Four studs carry a circuit breaker's truck on its two runners, and also stop it at each end of its 50 mm racking travel. I need that stud.

It stands out from the truck's 4 mm steel side plate. Behind this plate lies the 3 mm flange of the truck's deck, which the stud should hold as well. Outside, the runner begins 1 mm from the plate and is 12 mm thick; nothing may project beyond it. The stud rests in a notch of the runner, 62 mm long, 15 mm deep and open at the top, so that a hoist can lift the truck straight out.

The truck weighs under 55 kg by estimate, or about 135 N a stud. Cranking at 4 N·m against the end of the notch pushes with about 2.5 kN, and one stud may have to take it all. Damp underground air. Quantity: 1,200 a year.

The notch gives the head's diameter: 62 - 50 = 12 mm. The head is 12 mm long too, so it bears on 11 mm of the runner's thickness and ends 1 mm inside its outer face.

An 8 mm shank, 18 mm long, goes through plate and flange and takes an M8 nut. The thread starts 5 mm from the head, so the plate bears on plain shank. At 2.5 kN the shank shears at 2500 / 50 = 50 MPa.

That push acts about 6.5 mm outside the plate and tries to tilt the stud with 16 N·m. The head's shoulder resists this, as long as the nut clamps with more than 16 / 0.006 = 2.7 kN.

It is turned from 12 mm bright bar, which leaves the head at bar size. S235 is strong enough and can be welded into the side plate, but only by a tack on top of the head, at most 2 mm high and 6 mm long, which stays in the open part of the notch. A bead all round the head would strike the runner, 1 mm from the plate, and behind the plate the deck's flange leaves no room for one. The tack only keeps the stud from turning while the nut is tightened. Both ends have 0.5 mm chamfers. Powder coat goes on after welding, with the thread masked.

CAD program (build123d, mm):

```python
"""Truck stud. Its head rides on a runner, and its shank holds the deck."""

import math
from build123d import *

STUD_HEAD = (12, 12)
STUD_SHANK = (8, 18)


def across(axis, at):
    """The sketch plane square to an axis: x gives (y, z), y gives (x, z), z gives (x, y)."""
    return {"x": Plane.YZ.offset(at), "y": Plane.XZ.offset(-at), "z": Plane.XY.offset(at)}[axis]


def prism(axis, sketch, start, end, mode=Mode.ADD, taper=0):
    """Extrudes a sketch along an axis."""
    way = Vector(*[float(axis == a) for a in "xyz"]) * math.copysign(1, end - start)
    extrude(across(axis, start) * sketch, amount=abs(end - start), dir=way, taper=taper, mode=mode)


def bosses(axis, points, d, start, end, mode=Mode.ADD, taper=0):
    with BuildSketch() as rounds:
        with Locations(*points):
            Circle(d / 2)
    prism(axis, rounds.sketch, start, end, mode, taper)


def barrel(d, start, end, mode=Mode.ADD):
    """A round step on the piece's own z axis."""
    bosses("z", [(0, 0)], d, start, end, mode)


with BuildPart() as stud:
    barrel(STUD_HEAD[0], 0, STUD_HEAD[1])
    barrel(STUD_SHANK[0], -STUD_SHANK[1], 0)
    chamfer([stud.edges().sort_by(Axis.Z)[k] for k in (0, -1)], 0.5)

result = stud.part
```
